Nitrogen leaves a wafer pod through two outlet ports, each met by a sprung sliding nozzle. Design the nozzle. Heights are from the carrying plate's top face, without a pod.

- The seated pod's port face lies at 9. The nozzle's end waits at 12, and the nozzle can sink 4.
- It slides in a steel bush bored 12 from -17 to 2. Above that a lip with an 11 mm mouth, ending at 3, stops it from rising. It goes in from below.
- A hose fitting's floor at -17, with a 7 mm opening, is the lower stop. It carries a spring 8.6 across, 17 long at rest and 13 at full travel.
- A rubber pad with a 9 mm bore and a 2.5 mm hub buttons on, underside at 8.
- Flow is 20 L/min, with a velocity head below 0.5 mbar. The pod stays under 10 mbar.
- No grease or separate sliding seal; static charge must drain to the bush.
- Cleanroom, 15 to 35 °C; 600 a year.

The nozzle has to slide dry, seal in its bush and pass 20 L/min. I turn it from antistatic PEEK, which runs on steel without grease and drains charge.

The piston is 11.95 across and 15 long, and stays wholly inside the 12 mm bore over its travel. That long, close fit is the seal: at 10 mbar a centred gap of 0.025 leaks π x 12 x 0.025³ x 0.001 / (12 x 1.8e-11 x 15) = 180 mm³/s, about 0.01 L/min.

Its shoulder at 2 meets the bush's lip, and its lower end at -13 leaves the 4 mm travel. A 10.8 neck passes the 11 mm mouth.

The bore is 7: 333 cm³/s through 0.385 cm² is 8.7 m/s, or 0.4 mbar. Below it a pocket 9 wide and 13 deep takes the whole spring when the piston is down.

The pad's groove is 9 across, leaving a 1 mm wall. A 0.8 chamfer narrows the end to 9.2, so the pad starts over it easily.

The model, in build123d:

```python
"""Float nozzle. A hollow piston: the hose's fitting is on the bush, and puts no load on it."""

from build123d import *

DATUM = 9
FLOAT_TRAVEL = 4
PROUD = 3  # the waiting nozzle's end, over the seated pod's port face
BUSH_L = 17
PISTON_D, PISTON_PLAY, PISTON_ZS = 12, 0.05, (FLOAT_TRAVEL - BUSH_L, 2)  # the long, close fit is its seal
FLOAT_NECK, FLOAT_BORE = 10.8, 7
PAD_Z = 8
PAD_T = 2.5
PAD_BORE = 9
SPRING_L = 17
SPRING_POCKET = 9
DOWN = (0, 0, -1)
ON = (Align.CENTER, Align.CENTER, Align.MIN)


def along(at, way, x=None):
    """A place whose z axis points this way."""
    return Location(Plane(origin=at, x_dir=x, z_dir=way))


def outline(points, plane=Plane.XY):
    with BuildSketch(plane) as sketch:
        with BuildLine():
            Polyline(*points, close=True)
        make_face()
    return sketch.sketch


def half_section(*points):
    """Radius and height of a turned piece."""
    return outline(points, Plane.XZ)


def ring(outer, inner, h):
    with BuildPart() as part:
        Cylinder(outer / 2, h, align=ON)
        Hole(inner / 2)
    return part.part


(low, shoulder), top, r, neck = PISTON_ZS, DATUM + PROUD, (PISTON_D - PISTON_PLAY) / 2, FLOAT_NECK / 2
with BuildPart() as nozzle:
    revolve(half_section((0, low), (r - 0.3, low), (r, low + 0.3), (r, shoulder), (neck, shoulder), (neck, top - 0.8), (neck - 0.8, top), (0, top)), Axis.Z)
    with Locations((0, 0, PAD_Z)):
        add(ring(PISTON_D, PAD_BORE, PAD_T), mode=Mode.SUBTRACT)
    with Locations(along((0, 0, low), DOWN)):
        CounterBoreHole(FLOAT_BORE / 2, SPRING_POCKET / 2, SPRING_L - FLOAT_TRAVEL)

result = nozzle.part
```
